- Roofs the air duct from a robot's suction slot to its dust bin. 1.3 l/s must lift crumbs and 1 mm grit.
- Datum: robot's centre, z from the ground.
- Base: floor z 6.6; slot 60 × 9 across the robot at x −47. Two bosses at (−20, ±16.5), 4.8 across, top z 14, for 2.3 screws.
- Rubber lip behind the slot, at x −39: flange 5.6 wide, 1.2 thick, 72 long, lying on the floor; the hood must clamp it.
- Bin port: 7.4 × 22 with corners 2, centred at (−4.5, 0). A foam ring round it, 3.5 wide, has its underside at z 32.2 and should be pressed in by 1.
- Free room: x −58 to 5.
- The user clears blockages from above with the bin out.
- 200,000 a year.

Grit sets the speed. A duct kept at the port's size runs at about 8 m/s, so the hood narrows from 61 wide over the slot to 23 and holds that up to the riser.

Over the slot it is 7.4 high in the middle, for crumbs, but only 3.6 at the sides. Full height everywhere would slow the air at the slot's ends. Over the lip it still moves at about 5 m/s.

The riser goes straight up to z 33.2, where its 1.4 rim presses 1 mm into the foam. With the bin out, one can look and poke straight down it.

It is one ABS moulding, 1.4 thick (2.0 where the roof slopes, 2.3 between duct and cups), open below, so the core draws straight out; the base's floor closes the duct. Two cups fit over the bosses and take the screws. Notches in the side walls are 0.9 high for the 1.2 flange, so the same screws clamp the lip.

The model, in FreeCAD:

```python
"""Intake hood."""

import math
import FreeCAD as App
import Part
from FreeCAD import Vector

WALL, THIN, LIGHT = 1.6, 1.4, 1.2           # the base's floor; the hood's wall; the lip's flange
DRAFT = 1
FINE = 0.6
PLAY = 0.2
THIN_R = THIN / 2
CLEAR_D = 2.6
BOSS_D = 4.8
BODY_R = 125
UNDERSIDE_Z = 5
FLOOR_Z = UNDERSIDE_Z + WALL
LIP_X = -39
LIP_LENGTH = 72
LIP_FLANGE = 5.6
LIP_SQUEEZE = 0.3
HOOD_FRONT_X, FUNNEL_X, THROAT_X, HOOD_HALF, HOOD_ROOF_Z = -52.2, -42, -28, 30.6, 14
HOOD_WING_Y = 17
HOOD_WING_Z = 10.2
HOOD_SCREWS = [(-20, side * 16.5) for side in (1, -1)]
HOOD_CUP_D = 8
PORT_X = -4.5
PORT_LENGTH = 22
PORT_WIDTH = 7.4
PORT_CORNER_R = 2
DUCT_GROW = 0.6
BIN_Z = 35.2
FOAM_THICK = 3
FOAM_SQUEEZE = 1
FOAM_Z = BIN_Z - FOAM_THICK
SEAL_Z = FOAM_Z + FOAM_SQUEEZE


def oblong(sides, r=0, grow=0):
    """The corners (x, y, radius) of a rectangle (x0, x1, y0, y1), grown all round."""
    x0, x1, y0, y1 = sides
    x0, x1, y0, y1 = x0 - grow, x1 + grow, y0 - grow, y1 + grow
    return [(x, y, r + grow) for x, y in ((x0, y0), (x1, y0), (x1, y1), (x0, y1))]


def about(x, y, along_x, along_y):
    return x - along_x / 2, x + along_x / 2, y - along_y / 2, y + along_y / 2


def profile(corners, z, inset=0):
    """A closed outline at z through counterclockwise corners (x, y, radius), drawn in by inset; only right angles are rounded."""
    points = [Vector(x, y, z) for x, y, r in corners]
    bends = []
    for k, (x, y, r) in enumerate(corners):
        a = (points[k] - points[k - 1]).normalize()
        b = (points[(k + 1) % len(points)] - points[k]).normalize()
        inward = Vector(-a.y - b.y, a.x + b.x, 0)
        corner = points[k] + inward * (inset / (1 + a.dot(b)))
        if r:
            r -= inset
            centre = corner + (b - a) * r
            bends.append((corner - a * r, centre + (a - b) * (r / math.sqrt(2)), corner + b * r))
        else:
            bends.append((corner,))
    edges = []
    for k, bend in enumerate(bends):
        start = bends[k - 1][-1]
        if (bend[0] - start).Length > 1e-6:
            edges.append(Part.LineSegment(start, bend[0]).toShape())
        if len(bend) == 3:
            edges.append(Part.Arc(*bend).toShape())
    return Part.Wire(edges)


def prism(corners, z0, z1, angle=DRAFT):
    """The outline at z0, drawn to z1 and narrowing on the way by the draft angle."""
    inset = abs(z1 - z0) * math.tan(math.radians(angle))
    return Part.makeLoft([profile(corners, z0), profile(corners, z1, inset)], True, True)


def hood_outline(grow=0):
    """A funnel from the suction slot to a duct as wide as the riser."""
    front, back = HOOD_FRONT_X - grow, PORT_X + PORT_WIDTH / 2 + DUCT_GROW + grow
    wide, narrow = HOOD_HALF + grow, PORT_LENGTH / 2 + DUCT_GROW + grow
    r = PORT_CORNER_R + grow
    side = [(front, wide, r), (FUNNEL_X + grow / 2, wide, 0), (THROAT_X + grow / 2, narrow, 0), (back, narrow, r)]
    return [(x, -y, r) for x, y, r in side] + side[::-1]


def port_outline(grow=0):
    return oblong(about(PORT_X, 0, PORT_WIDTH, PORT_LENGTH), PORT_CORNER_R, grow)


def duct(grow):
    """The air's way, or with grow the hood round it: high in the middle for crumbs, low over the slot's ends, and up the riser."""
    wing_y, roof_y = HOOD_WING_Y + grow, PORT_LENGTH / 2 + 1 + grow
    side = [(2 * HOOD_HALF, FLOOR_Z), (2 * HOOD_HALF, HOOD_WING_Z + grow), (wing_y, HOOD_WING_Z + grow), (roof_y, HOOD_ROOF_Z + grow)]
    section = [Vector(-BODY_R, y, z) for y, z in side + [(-y, z) for y, z in side[::-1]]]
    body = Part.Face(Part.makePolygon(section + section[:1])).extrude(Vector(2 * BODY_R, 0, 0))
    body = body.common(prism(hood_outline(grow), FLOOR_Z, HOOD_ROOF_Z + 2 * THIN)).removeSplitter()
    # the roof's rim, without the creases that run along the roof
    rim = [e for e in body.Edges
           if min(v.Z for v in e.Vertexes) > HOOD_WING_Z - 0.1
           and all(abs(abs(e.CenterOfMass.y) - y) > 0.01 for y in (wing_y, roof_y))]
    body = body.makeFillet(THIN_R + grow, rim)
    return body.fuse(prism(port_outline(grow), SEAL_Z, HOOD_ROOF_Z - 0.5, -FINE)).removeSplitter()


def make_intake_hood():
    """With the base's floor it forms the duct from the suction slot to the bin; the riser is straight and open to view when the bin is out."""
    hood = duct(THIN)
    # round-ended lugs, each from its root to its screw
    lugs = [prism(oblong(about(x, y * 3 / 4, HOOD_CUP_D, abs(y) / 2 + HOOD_CUP_D), HOOD_CUP_D / 2), FLOOR_Z, HOOD_ROOF_Z + THIN, FINE)
            for x, y in HOOD_SCREWS]
    hood = hood.multiFuse(lugs).removeSplitter()
    cup_r = (BOSS_D + 2 * PLAY + 0.1) / 2
    cup_depth = HOOD_ROOF_Z - FLOOR_Z
    for x, y in HOOD_SCREWS:
        hood = hood.cut(Part.makeCone(cup_r, cup_r - cup_depth * math.tan(math.radians(FINE)), cup_depth, Vector(x, y, FLOOR_Z)))
    hood = hood.cut(duct(0))
    hood = hood.cut(Part.makeBox(LIP_FLANGE + PLAY, 2 * LIP_LENGTH, LIGHT - LIP_SQUEEZE,
                                 Vector(LIP_X - (LIP_FLANGE + PLAY) / 2, -LIP_LENGTH, FLOOR_Z)))      # clamps the lip
    for x, y in HOOD_SCREWS:
        hood = hood.cut(Part.makeCylinder(CLEAR_D / 2, THIN, Vector(x, y, HOOD_ROOF_Z)))
    return hood.removeSplitter()


result = make_intake_hood()
Part.show(result)
```
